Eight rollers carry a 1,500 kg crawler on its rubber tracks. Measure along the roller's axis from the track's centre.

1. The track has two rows of steel horns, 18 mm high. They lie between 14 and 32 mm each side, and the roller must run outside them.
2. The fixed shaft carries two 6205 bearings (52 mm outside, 15 wide), their inner faces at 34 mm each side, and two 52 mm lip seals from 49.7 to 56.7.
3. A 60 mm shield flange on the shaft covers each end from 57.5 to 60.5 mm. It must form a narrow gap with the roller.
4. Load is normally 1.84 kN, but 7.4 kN on a kerb.
5. A spring, 100 mm across, lies lengthwise with its axis 88 mm above the roller's.
6. Oil-filled for life; mud and grit outside.
7. 1,600 a year.

A spool shape lets the horns pass through the waist. The core needs a bore for oil and shaft, here 34 mm, inside a 56 mm waist, which leaves an 11 mm wall. Adding 18 mm for the horns and 1 mm of clearance gives treads 94 mm across. They run from 35 to 60 mm each side, 3 mm clear of the horns, and stay about 5 mm clear of the spring, whose underside dips between them.

C45 is turned and bored from each end, then induction-hardened against grit. The two 52 mm seats are ground in line, because both bearings share one shaft. Each seat runs out to 57 mm and holds the seal too.

The last 3 mm opens to 61 mm around the shield, which leaves a 0.5 mm labyrinth.

Oil goes in through an M8 x 1 hole in the waist, where the plug's head sits between the two rows of horns.

The part in OpenSCAD (millimetres):

```openscad
// Bottom roller. A spool whose treads run beside the track's horns; it is filled with oil through its waist

$fn = 180;
eps = 0.01;

ROLLER_R = 47;
ROLLER_HALF = 60;
ROLLER_WAIST_R = 28;
ROLLER_TREAD = 35;
ROLLER_BORE = 34;
ROLLER_BEARING = [25, 52, 15];
ROLLER_BEARING_AT = 34;
// the labyrinth in front of each seal, and the oil plug's seat
SHIELD_D = 60;
SHIELD_T = 3;
SHIELD_GAP = 0.5;
ROLLER_PLUG_AT = 26.5;
TIGHT = 0.01;

// The point at distance c from p on the way to q.
function toward(p, q, c) =
    let (a = [p[0], p[1]], b = [q[0], q[1]])
    a + (b - a) * c / norm(b - a);

// The points of a profile. A corner given as [r, z, c] is chamfered by c.
function corners(profile) =
    let (n = len(profile))
    [for (i = [0 : n - 1])
        let (p = profile[i], before = profile[(i + n - 1) % n], after = profile[(i + 1) % n])
        each len(p) == 3 ? [toward(p, before, p[2]), toward(p, after, p[2])] : [p]];

// A profile that is symmetric about z = 0, from its upper half.
function both_ends(half) =
    concat(half, [for (i = [len(half) - 1 : -1 : 0])
        let (p = half[i])
        len(p) == 3 ? [p[0], -p[1], p[2]] : [p[0], -p[1]]]);

OIL_SEAT_D = 13;
ROLLER_SEAT_R = ROLLER_BEARING[1] / 2 - TIGHT;
SHIELD_ROOM_R = SHIELD_D / 2 + SHIELD_GAP;
SHIELD_FLOOR = ROLLER_HALF - SHIELD_T;
ROLLER = both_ends([
    [ROLLER_BORE / 2, ROLLER_BEARING_AT - 2],
    [ROLLER_BEARING[1] / 2 - 4, ROLLER_BEARING_AT - 2],
    [ROLLER_BEARING[1] / 2 - 4, ROLLER_BEARING_AT],
    [ROLLER_SEAT_R, ROLLER_BEARING_AT],
    [ROLLER_SEAT_R, SHIELD_FLOOR, 0.5],
    [SHIELD_ROOM_R, SHIELD_FLOOR],
    [SHIELD_ROOM_R, ROLLER_HALF, 0.5],
    [ROLLER_R, ROLLER_HALF, 2],
    [ROLLER_R, ROLLER_TREAD, 1.5],
    [ROLLER_WAIST_R, ROLLER_TREAD - 5]
]);

module roller() {
    difference() {
        rotate_extrude() polygon(corners(ROLLER));
        rotate([0, 90, 0]) {
            translate([0, 0, ROLLER_PLUG_AT]) cylinder(d = OIL_SEAT_D, h = 5);
            cylinder(d = 8, h = ROLLER_PLUG_AT + eps);  // M8 x 1
        }
    }
}

roller();
```
